Under a survey drone's hub, this piece carries the battery on top and the camera mount below, and floats on rubber cones so that vibration stays out of the pictures. From its centre, with forward as -y, the cones' 7 mm necks enter from both faces at (±48, ±42) mm, each 1.2 mm deep under a 9 mm foot. The camera mount's countersunk M3 screws enter from the top at x ±4.5 mm, y -38 and 46 mm. The battery shelf, 46.4 mm wide, has M3 screws at (±40, -8) mm and 10 mm straps at x ±49 mm. A nose bracket has 2.2 mm tapping screws at (±4.5, -65) mm, and two 2.5 mm cable ties pass at (±21, -40.5) mm. A hard landing pulls the rear camera screws down with about 27 N together, the front ones with 13 N. 300 a year.

Two rubber necks, 1.2 mm each, meet in every corner hole, so the plate must be thicker than 2.4 mm. It is 3 mm phenolic laminate, drilled and routed from sheet.

The main outline is 118 by 108 mm with 12 mm corners, which leaves material round the cones' feet. A 70 by 62 mm window saves weight and leaves a frame with bars 24 mm wide at the sides and 23 mm at front and rear. The rear bar is loaded most: half of 27 N over 43.5 mm bends it by 587 N mm at a camera screw. With the countersink taken off, that is about 24 MPa.

A tongue 26 mm wide runs forward to 78 mm for the nose bracket, with 3 mm radii where it joins the frame. Slots of 13 by 3 mm pass the straps on both sides of the shelf, and two shorter slots pass the ties.

CAD program (CadQuery, mm):

```python
"""Carrier."""

import cadquery as cq

M25_HOLE = 2.7
M3_HOLE = 3.2
M3_SINK = 6.7
BATTERY_AT = (-10, -8)
SHELF_W = 46.4
SHELF_SCREW_X = 40
STRAP_X = 49
STRAP_SLOT = (13, 3)
POSTS = (96, 84)
FLOAT_HOLE = 7
CARRIER, CARRIER_T, CARRIER_R, CARRIER_WINDOW = (118, 108), 3, 12, (70, 62)
NOSE_W, NOSE_Y, NOSE_SCREW = 26, -78, (4.5, -65)
TIE_X = 21
TIE_Y = -42
TIE_W = 2.5
KEEL_BOLT_X = 4.5
KEEL_BOLT_Y = (-38, 46)
BOTH = (1, -1)


def grid(x, y):
    return [(i * x / 2, j * y / 2) for i in BOTH for j in BOTH]


KEEL_BOLTS = [(s * KEEL_BOLT_X, y) for y in KEEL_BOLT_Y for s in BOTH]
SHELF_BOLTS = [(s * SHELF_SCREW_X, BATTERY_AT[1]) for s in BOTH]
STRAP_SLOTS = [(x, y + BATTERY_AT[1]) for x, y in grid(2 * STRAP_X, SHELF_W + STRAP_SLOT[1])]

nose = cq.Workplane("XY").center(0, NOSE_Y / 2).slot2D(-NOSE_Y, NOSE_W, 90).extrude(CARRIER_T)
window = cq.Workplane("XY").rect(*CARRIER_WINDOW).extrude(CARRIER_T).edges("|Z").fillet(8)

carrier = (
    cq.Workplane("XY")
    .rect(*CARRIER)
    .extrude(CARRIER_T)
    .edges("|Z")
    .fillet(CARRIER_R)
    .union(nose)
    .edges("|Z")
    .edges(
        cq.selectors.BoxSelector(
            (-NOSE_W / 2 - 1, -CARRIER[1] / 2 - 1, -1),
            (NOSE_W / 2 + 1, -CARRIER[1] / 2 + 1, CARRIER_T + 1),
        )
    )
    .fillet(3)
    .cut(window)
)

carrier = (
    carrier.faces(">Z")
    .workplane(origin=(0, 0, CARRIER_T))
    .pushPoints(grid(*POSTS))
    .hole(FLOAT_HOLE)
    .pushPoints(SHELF_BOLTS)
    .hole(M3_HOLE)
    .pushPoints(STRAP_SLOTS)
    .slot2D(*STRAP_SLOT)
    .cutThruAll()
    .pushPoints([(s * NOSE_SCREW[0], NOSE_SCREW[1]) for s in BOTH])
    .hole(M25_HOLE)
    .pushPoints([(s * TIE_X, TIE_Y + 1.5) for s in BOTH])
    .slot2D(TIE_W + 3.5, 3)
    .cutThruAll()
    .pushPoints(KEEL_BOLTS)
    .cskHole(M3_HOLE, M3_SINK, 90)
)

result = carrier
```
